- Joins a wearer's socket to a prosthetic arm that turns below it, 80° each way. 150 a year.
- Heights are from the turntable's flat seat, up the turning axis.
- Turntable: pivot 47.92 mm in diameter, with a retaining ring at 13.1. A rim of 56.6 bore and 64 outside surrounds the seat up to 5.6. A 2.5 mm pin, 1.6 up on the outer side, reaches in to radius 22 and must end the travel.
- A friction band 1.65 thick and 5.5 high lies inside the rim, over 60° at the back. A screw through the rim presses on its middle, 2.6 up.
- Socket ring: M64 x 1 thread from 6 to 11, stop face at 13, bore 59 above. Its M3 radial hole is at 15.7, 20° from the body side toward the back. The joint mustn't unscrew.
- Connector housing from above: 54.2 across its snap arms, barbs 55.2 at 17.8, shoulder at 25.8, key 5.6 wide at the back.
- Load: 70 Nm tipping. Sweat.

This piece is bearing, thread and connector seat at once, all round one axis, so it is turned from 7075 and then milled for its notches. Hard anodising gives the plain bearing its running surface.

The 48 mm bore runs on the pivot with 0.08 mm of play. The ring is 13 mm high between seat and retaining ring, which leaves 0.1 mm. Those two faces take the tipping load: 70 Nm over about 50 mm is 1.4 kN. Tipped toward the notch in its skirt, the ring has no face on the seat there and bears on the notch's two ends, only about 28 mm from the far side: that is 2.5 kN.

Below the thread, a skirt 53 mm across gives the band its track. A notch of 166° in it allows 160° of travel plus the width of the pin.

At the back of the rim, the band loses its track to this notch. Once it has turned more than 37° toward the back, the whole band lies over it: only the top 2.3 mm of the band's 5.5 still bear, and the screw presses 0.6 mm below them, so the band tips and its grip can't be relied on. The pin sweeps the track at the screw's height, so no other shape of notch helps. The turntable's designer is therefore asked to move the band and its screw hole 90° round the rim to the body side, opposite the pin, and the neck cover's designer to move the window through which the screw is set by the same 90°. This ring is drawn for the band in that place: no more than 13° of the band ever crosses the notch, and the screw never does.

Above the thread, a collar of 58.8 mm slides into the socket ring. A groove inside takes the connector's barbs, and a 6 mm notch takes its key. An M3 thread in the collar continues the socket ring's hole, so one set screw pins the joint. Made apart, the two holes would miss each other, as the large thread may start anywhere: the rings are first screwed home, then drilled and tapped as a pair in a jig that takes the key notch. This comes after anodising: a layer that adds only 0.02 mm to the stop face shifts the home position by 7°, and the holes would no longer meet.

CAD program (CadQuery, mm):

```python
"""Threaded ring. Z runs up the turning axis, X to the body side, Y to the back; the turntable's seat is at z = 23."""

import math
import cadquery as cq

HUMERAL_RANGE = 80
RING_Z = 29
RING_TOP = 51
RING_THREAD = 64
RING_BORE = 59
RING_SEAT = 36
JOURNAL = 48
BRIM = 23
SKIRT_D = 53
RING_COLLAR_D, RING_COLLAR_BORE, DISH_FLOOR, DISH_BARB, DISH_KEY = RING_BORE - 0.2, 54.4, 48.8, 40.8, (6, 2)
OUTSIDE = [
    (SKIRT_D / 2 - 0.4, BRIM),
    (SKIRT_D / 2, BRIM + 0.4),
    (SKIRT_D / 2, RING_Z),
    (RING_THREAD / 2 - 0.7, RING_Z),
    (RING_THREAD / 2, RING_Z + 0.7),
    (RING_THREAD / 2, RING_SEAT - 0.7),
    (RING_THREAD / 2 - 0.7, RING_SEAT),
    (RING_COLLAR_D / 2, RING_SEAT),
    (RING_COLLAR_D / 2, DISH_FLOOR - 0.5),
    (RING_COLLAR_D / 2 - 0.5, DISH_FLOOR),
]
INSIDE = [
    (48.8 / 2, BRIM),
    (48.8 / 2, RING_Z),
    (JOURNAL / 2, RING_Z + 0.4),
    (JOURNAL / 2, RING_SEAT - 0.3),
    (JOURNAL / 2 + 0.3, RING_SEAT),
    (RING_COLLAR_BORE / 2, RING_SEAT),
    (RING_COLLAR_BORE / 2, DISH_BARB - 2.3),
    (55.6 / 2, DISH_BARB - 2.3),
    (55.6 / 2, DISH_BARB - 0.2),
    (RING_COLLAR_BORE / 2, DISH_BARB + 0.8),
    (RING_COLLAR_BORE / 2, DISH_FLOOR - 0.3),
    (RING_COLLAR_BORE / 2 + 0.3, DISH_FLOOR),
]
STOP_PIN_D = 2.5
STOP_NOTCH_TOP = 26.2
LOCK_ANGLE = 20
LOCK_Z = 38.7

ring = cq.Workplane("XZ").polyline(OUTSIDE + INSIDE[::-1]).close().revolve(360, (0, 0, 0), (0, 1, 0))

notch_angle = 2 * HUMERAL_RANGE + 2 * math.degrees(math.asin(STOP_PIN_D / 48.8))
stop_notch = (
    cq.Workplane("XZ")
    .polyline([(23, BRIM), (27, BRIM), (27, STOP_NOTCH_TOP), (23, STOP_NOTCH_TOP)])
    .close()
    .revolve(notch_angle, (0, 0, 0), (0, 1, 0))
    .rotate((0, 0, 0), (0, 0, 1), 180 - notch_angle / 2)
)

key_slot = (
    cq.Workplane("XY", origin=(0, 25, DISH_FLOOR - DISH_KEY[1]))
    .box(DISH_KEY[0], 31 - 25, RING_TOP - DISH_FLOOR + DISH_KEY[1], centered=(True, False, False))
)

# the set screw runs on into it, and pins the thread
c, s = math.cos(math.radians(LOCK_ANGLE)), math.sin(math.radians(LOCK_ANGLE))
lock_plane = cq.Plane(
    origin=(RING_COLLAR_D / 2 * c, RING_COLLAR_D / 2 * s, LOCK_Z),
    xDir=(0, 0, 1),
    normal=(-c, -s, 0),
)
lock_hole = cq.Workplane(lock_plane).circle(3 / 2).extrude(2.3)

result = ring.cut(stop_notch).cut(key_slot).cut(lock_hole)
```
